A remotely driven vehicle needs its cameras above the load. This part carries them, standing against the front of a steel hoop.

Heights are above the ground:
- Hoop: two horizontal bars, 31.75 mm deep front to back with a 1.5 mm wall, at 835 and 956 mm. One M6 screw runs through each from behind. Round it sits a spacer tube, 9.5 mm outside and 54 mm long, that starts at the inside of the bar's rear wall and must end against the inside of this part's front wall.
- Camera head: a socket 26.1 mm square and 94 mm deep, resting on the top at 1,312 mm. M5 cross screws 14, 37, 60 and 83 mm below the top.
- Second camera's clamp: the same square bore, M5 cross screws at 1,031 and 1,049 mm.
- Load: a branch that pulls with 200 N at 1,331 mm, fore and aft.
- Outdoors all year; cables are tied along it.

Yearly need: 300.

The two sockets ask for a square of just under 26.1 mm, and 25.4 mm tube slips in even when painted. I use S235 with a 1.5 mm wall, which also suits the spacers: 31.75 - 1.5 + 25.4 - 1.5 is their 54 mm.

The branch pulls 375 mm above the upper bar, so the tube sees 75 Nm there. With the 9.8 mm hole in the rear wall and the 6.6 mm hole in the front wall taken off, about 700 mm³ of section modulus remains, and the stress is 107 MPa, well below yield.

It is sawn to 490 mm, from 822 to 1,312 mm, so 13 mm stands below the lower screw. At each bar the rear wall has a 9.8 mm hole that lets the spacer in, and the front wall only 6.6 mm for the screw. The spacer therefore stops on the front wall, and tightening can't crush the tube. The six cross holes are 5.5 mm. All are drilled in a jig, then the mast is painted.

The model, in CadQuery:

```python
"""Mast."""

import cadquery as cq

CLEAR = {3: 3.4, 4: 4.5, 5: 5.5, 6: 6.6, 8: 9, 10: 11, 14: 14.5, 16: 17}
HOOP_TOP = 956
HOOP_BAR = 835
MAST, MAST_Z = (25.4, 25.4, 1.5), (822, 1312)
SLEEVE_HOLE = 9.8
HEAD_BOLTS = [-14 - 23 * k for k in range(4)]
CLAMP_Z = 1022
CLAMP_BOLTS = (9, 27)


def oblong(w, h, r, z0, z1):
    """An upright bar with rounded corners, from z0 to z1."""
    return (
        cq.Workplane("XY", origin=(0, 0, z0))
        .rect(w, h)
        .extrude(z1 - z0)
        .edges("|Z")
        .fillet(r)
    )


def box_tube(w, h, wall):
    return oblong(w, h, 2 * wall, *MAST_Z).cut(
        oblong(w - 2 * wall, h - 2 * wall, wall, *MAST_Z)
    )


def holes(d, points, plane, depth):
    """Cutters for holes square to a plane, to that depth on each side of it."""
    return plane.pushPoints(points).circle(d / 2).extrude(depth, both=True)


hoop_points = [(0, HOOP_BAR), (0, HOOP_TOP)]
bolt_points = [(0, MAST_Z[1] + z) for z in HEAD_BOLTS] + [(0, CLAMP_Z + z) for z in CLAMP_BOLTS]

result = (
    box_tube(*MAST)
    .cut(holes(CLEAR[6], hoop_points, cq.Workplane("XZ"), MAST[0]))
    .cut(holes(SLEEVE_HOLE, hoop_points, cq.Workplane("XZ").workplane(offset=MAST[1] / 2), 5))
    .cut(holes(CLEAR[5], bolt_points, cq.Workplane("YZ"), MAST[0]))
)
```
